- Carries current between a 20 V battery's spring contact and a soldered lead; up to 2.5 A.
- Datum: the underside of a moulded flange is z 0, z up; x 0 is the flange's centre.
- Battery contact: arrives from -x and grips a blade 0.7 to 0.8 mm thick, from x -6 to 2.5 and z -2 to -10.
- Moulded holder: flange 1.6 mm thick, with a wall that backs the blade from x 5.5. The blade must not push up through the flange.
- Lead: 1.6 mm over its insulation, soldered at x 1, z 5.5. A circuit board's edge stands at x -3.5, so keep behind it above the flange.
- Dry rooms. Each adaptor has three, so 150,000 a year.

150,000 flat pieces a year call for a strip tool. I take brass C260, 0.76 mm thick, which conducts well and solders easily; tin keeps the contact face clean.

The blade is 11.5 mm long and reaches z -10. Its lower leading corner is cut back 2 mm, but that doesn't guide it between the spring contact's jaws, which grip its faces. A square leading edge, the full 0.76 mm thick, could catch on them. So I coin a bevel into both faces along that edge and the cut corner, from z -2 down, where the jaws' grip begins: 0.2 mm deep and 0.6 mm long, which leaves a nose of 0.36 mm. Behind it, 7.9 of the grip's 8.5 mm keep the full thickness. The holder's mould must fit closely round the bevel, or plastic will run down it. At z 0.4 the blade narrows to a 4.5 mm tab, and the shoulders this leaves lie under 1.2 mm of flange, so the blade can't ride up.

The tab has a 1.8 mm hole for the lead's bared end. The hole is over twice the strip's thickness, so the punch lasts. Beside it remain (4.5 - 1.8) x 0.76 = 2.05 mm², or 1.2 A/mm² at 2.5 A. Outer corners are rounded to 0.5 mm.

CAD program (CadQuery, mm):

```python
"""Blade."""

import cadquery as cq

BLADE_T = 0.76
BLADE_FRONT = -6
BLADE_REAR = 5.5
BLADE_LOW = -10
SHOULDER = 0.4
BEVEL_TOP, BEVEL_DEEP, BEVEL_LONG = -2, 0.2, 0.6
TAB_X, TAB_Z, TAB_WIDE, TAB_HOLE = 1, 5.5, 4.5, 1.8
SIDE = "XZ"  # its normal points to -y

BLADE = [(BLADE_FRONT, SHOULDER), (BLADE_FRONT, BLADE_LOW + 2), (BLADE_FRONT + 2, BLADE_LOW), (BLADE_REAR, BLADE_LOW), (BLADE_REAR, SHOULDER),
         (TAB_X + TAB_WIDE / 2, SHOULDER), (TAB_X + TAB_WIDE / 2, TAB_Z + TAB_WIDE / 2),
         (TAB_X - TAB_WIDE / 2, TAB_Z + TAB_WIDE / 2), (TAB_X - TAB_WIDE / 2, SHOULDER)]

blade = (
    cq.Workplane(SIDE)
    .workplane(offset=-BLADE_T / 2)
    .polyline(BLADE)
    .close()
    .extrude(BLADE_T)
    .edges("|Y")
    .fillet(0.5)
)
# Coined bevel that leads the blade between the contact's jaws: on each face, along the leading edge and the cut corner
for face in (-1, 1):
    low, high = face * (BLADE_T / 2 - 2 * BEVEL_DEEP), face * (BLADE_T / 2 + BEVEL_DEEP)
    wedge = (
        cq.Workplane("XY", origin=(BLADE_FRONT, 0, BEVEL_TOP))
        .polyline([(-BEVEL_LONG, low), (2 * BEVEL_LONG, high), (-BEVEL_LONG, high)])
        .close()
        .extrude(BLADE_LOW - 2 - BEVEL_TOP)
    )
    corner_wedge = wedge.rotate((BLADE_FRONT, 0, BLADE_LOW + 2), (BLADE_FRONT, 1, BLADE_LOW + 2), -45)
    blade = blade.cut(wedge).cut(corner_wedge)
hole = cq.Workplane(SIDE).workplane(offset=-1).moveTo(TAB_X, TAB_Z).circle(TAB_HOLE / 2).extrude(2)

result = blade.cut(hole)
```
